Some solder joints can only be reached with a leaning iron. This bracket joins the iron's holder to the robot's upright slide and lets a setter tilt it by hand from upright to 30° to the right.

All sizes in mm from the tilt axis, which runs fore and aft:

- Slide: a flat boss 16 wide, from 118 to 158 above the axis, with M5 threads at 126 and 150.
- Holder: a plate that lies flat on the bracket's front and reaches up to 129. Two M4 screws clamp it, on radius 102, 13° to each side of its centre line.
- Behind, the screws enter a curved nut. Its tongue, 5.9 wide with round ends centred on the two screws, must guide the tilt and stop it at both ends.
- Right end: two M4 × 6 button-head screws in the bracket's front, on radii 93.5 and 110.5, 51° to the right of upright. They hold no other part.
- Load: 2.5 kg, 73 ahead of the boss.
- 200 a year.

An arc about the tilt axis gives the motion without a pivot there, where the iron itself stands. The slot is 6 mm wide on radius 102 and runs from −13° to 43°. The tongue fills 26° of it, so exactly 30° remain, and the slot's ends are the stops.

The band is 30 mm wide, which leaves 12 mm on each side of the slot. It is cut short on the left, since the iron only leans right.

A tab 26 mm wide rises to the boss. The holder's plate slides over the lower M5 screw, so both are countersunk. The load bends the tab with 24.5 × 73 = 1,790 N mm. Beside the 11.2 mm screw head, 14.8 × 6² / 6 = 89 mm³ resist it: 20 MPa, low for 6061-T6 at 6 mm thickness.

It is milled from a block in two set-ups. Two M4 threads sit at the arc's right end.

The model, in CadQuery:

```python
"""Arc bracket, laid on its back: z runs forward along the tilt axis, and y points up."""

import math
import cadquery as cq

CLEAR = {2: 2.4, 3: 3.4, 4: 4.5, 5: 5.5, 8: 9}
Z_BOTTOM = 322
Z_TOP = 622
Z_MID = (Z_TOP + Z_BOTTOM) / 2
Z_AT = 69
NECK_X = 15
NECK_L = 40
NECK_SCREWS = 24
ARC_CENTRE_Z = 250
ARC_R, ARC_W, ARC_T, ARC_END, ARC_LEFT, ARC_SLOT, ARC_SPAN, TILT = 102, 30, 6, 56, 29, 6, 13, 30
ARC_END_SCREWS = [(93.5, 51), (110.5, 51)]  # radius, degrees from upright
ARC_TAB_W, ARC_TAB_Z = 26, Z_MID - Z_AT - NECK_X - ARC_CENTRE_Z


def polar(radius, degrees):
    """A point so many degrees to the right of upright."""
    return radius * math.sin(math.radians(degrees)), radius * math.cos(math.radians(degrees))


def row(pitch, count, centre=0):
    return [centre + pitch * (k - (count - 1) / 2) for k in range(count)]


ARC_MOUNTS = [(0, z) for z in row(NECK_SCREWS, 2, ARC_TAB_Z)]


def arc_slot(start, end, width, height):
    outer, inner, middle = ARC_R + width / 2, ARC_R - width / 2, (start + end) / 2
    return (
        cq.Workplane("XY")
        .moveTo(*polar(outer, start))
        .threePointArc(polar(outer, middle), polar(outer, end))
        .tangentArcPoint(polar(inner, end), relative=False)
        .threePointArc(polar(inner, middle), polar(inner, start))
        .tangentArcPoint(polar(outer, start), relative=False)
        .close()
        .extrude(height)
    )


far = 2 * ARC_R
sector = (
    cq.Workplane("XY")
    .polyline([(-ARC_LEFT, 0), (0, 0), polar(far, ARC_END), (-ARC_LEFT, far)])
    .close()
    .extrude(ARC_T)
)
tab_l = NECK_L + ARC_W / 2
tab = (
    cq.Workplane("XY")
    .center(0, ARC_TAB_Z + NECK_L / 2 - tab_l / 2)
    .rect(ARC_TAB_W, tab_l)
    .extrude(ARC_T)
)

bracket = (
    cq.Workplane("XY")
    .circle(ARC_R + ARC_W / 2)
    .circle(ARC_R - ARC_W / 2)
    .extrude(ARC_T)
    .intersect(sector)
    .union(tab)
    .edges("|Z")
    .fillet(3.2)
    .cut(arc_slot(-ARC_SPAN, ARC_SPAN + TILT, ARC_SLOT, ARC_T))
)

# For ISO 10642 heads.
bracket = (
    bracket.faces(">Z")
    .workplane(origin=(0, 0, 0))
    .pushPoints(ARC_MOUNTS)
    .cskHole(CLEAR[5], 2.24 * 5, 90)
)
bracket = (
    bracket.faces(">Z")
    .workplane(origin=(0, 0, 0))
    .pushPoints([polar(*p) for p in ARC_END_SCREWS])
    .hole(4)
)

result = bracket
```
